In a robot joint, a greased gear runs next to a dry motor. This part closes the wall between them round the motor shaft, and holds the shaft's front bearing in place.

Distances run from the wall's gear-side face toward the motor.
- Housing pocket: 54 mm across, 5.7 mm deep. Its floor is solid metal, 8.3 mm thick, from the bearing's seat outward.
- Bearing: 37 mm outside. Its outer ring begins at 5.5 mm, so it stands 0.2 mm proud of the floor.
- Shaft: 25 mm, up to 3,100 rpm, sealed by a 25 × 32 × 4 lip seal.
- The gear turns 1.5 mm ahead of the face; nothing may stand proud.
- Allow 200 N along the shaft, either way.
- No grease may pass round the outside.
- It must come out again for a bearing change.
- 1,500 a year.

The part is a flat ring with everything on one axis, so it is turned from aluminium 6061, then drilled in a jig and tapped.

It is 5.5 mm thick in a 5.7 mm pocket. It therefore lands on the bearing's outer ring and stops 0.2 mm short of the floor, which makes sure that the bearing is clamped. Inside 34 mm the rear face lies back by 0.5 mm, so that it touches only the outer ring.

The seal presses into a 32 mm bore, 4 mm deep, against a lip that narrows to 30 mm. An O-ring groove, 2 mm wide and 1.15 mm deep, closes the outside. The rim sits in the pocket with 0.02 mm of play on the radius.

Three M3 countersunk screws on a 45 mm circle reach the solid floor between bearing and rim. Each carries about 67 N, and their heads lie flush, clear of the gear. Their holes bypass the O-ring, and their threads run right through the floor to the motor's side, so thread lock under the heads and in the threads seals them.

A plain ring couldn't be pulled out for a bearing change: it lies flush in its pocket, held by the O-ring, and would offer nothing to grip. It therefore has three blind M3 threads in its gear-side face, 3 mm deep in holes drilled 4 mm deep, midway between the screws on the same circle. Screws turned into these draw it out. Behind the drill's point 0.75 mm of metal is left, so no grease passes through them.

CAD program (CadQuery, mm):

```python
"""Arm seal carrier. Its gear-side face lies at z = 55, and +z points toward the motor."""

import cadquery as cq

PITCH = {2: 0.4, 2.5: 0.45, 3: 0.5, 4: 0.7, 5: 0.8, 6: 1, 8: 1.25}
CORE = {2: 1.6, 2.5: 2.05, 3: 2.5, 4: 3.3, 5: 4.2, 6: 5, 8: 6.8}
CLEAR = {2: 2.4, 2.5: 2.9, 3: 3.4, 4: 4.5, 5: 5.5, 6: 6.6, 8: 9, 10: 11}
SLIP = 0.02
CORD_GROOVE = (2, 1.15)
LEAD = 0.5  # lead-in chamfers
POINT = 0.3  # a drill's point, in diameters
SEAL_T = 4
CARRIER_T = 5.5
CARRIER_SCREWS = 3
PULL_THREADS, PULL_THREAD = 3, 3  # blind threads midway between the screws, to draw the ring out
WEB = 55
SEAL = 16
CARRIER = 27
SCREW_CIRCLE = 22.5
BEARING_R = 18.5


def turned(profile):
    """Corners (r, z), turned about the z axis."""
    return cq.Workplane("XZ").polyline(profile).close().revolve(360, (0, 0, 0), (0, 1, 0))


def tap_drill(d, depth):
    """Blind threads, drilled two pitches deeper."""
    r, floor = CORE[d] / 2, -depth - 2 * PITCH[d]
    return turned([(0, 0), (d / 2, 0), (d / 2, -depth), (r, -depth), (r, floor), (0, floor - POINT * CORE[d])]).val()


r, z, relief = CARRIER - SLIP, WEB + CARRIER_T, BEARING_R - 1.5
width, depth = CORD_GROOVE
cord_z = WEB + 3

body = turned([
    (SEAL, WEB + 0.3), (SEAL + 0.3, WEB), (r, WEB),
    # An O-ring's groove
    (r, cord_z - width / 2), (r - depth, cord_z - width / 2), (r - depth, cord_z + width / 2), (r, cord_z + width / 2),
    (r, z - LEAD), (r - LEAD, z), (relief, z), (relief, z - 0.5), (SEAL - 1, z - 0.5),
    (SEAL - 1, WEB + SEAL_T), (SEAL, WEB + SEAL_T),
])

# The gear-side face, seen from below
below = cq.Workplane(cq.Plane(origin=(0, 0, WEB), xDir=(1, 0, 0), normal=(0, 0, -1)))
pull_drill = tap_drill(3, PULL_THREAD)

result = (
    body.copyWorkplane(below)
    .polarArray(SCREW_CIRCLE, 180 / CARRIER_SCREWS, 360, CARRIER_SCREWS)
    .cskHole(CLEAR[3], 2 * 1.12 * 3, 90)
    .copyWorkplane(below)
    .polarArray(SCREW_CIRCLE, 0, 360, PULL_THREADS)
    .cutEach(lambda loc: pull_drill.moved(loc), True)
)
```
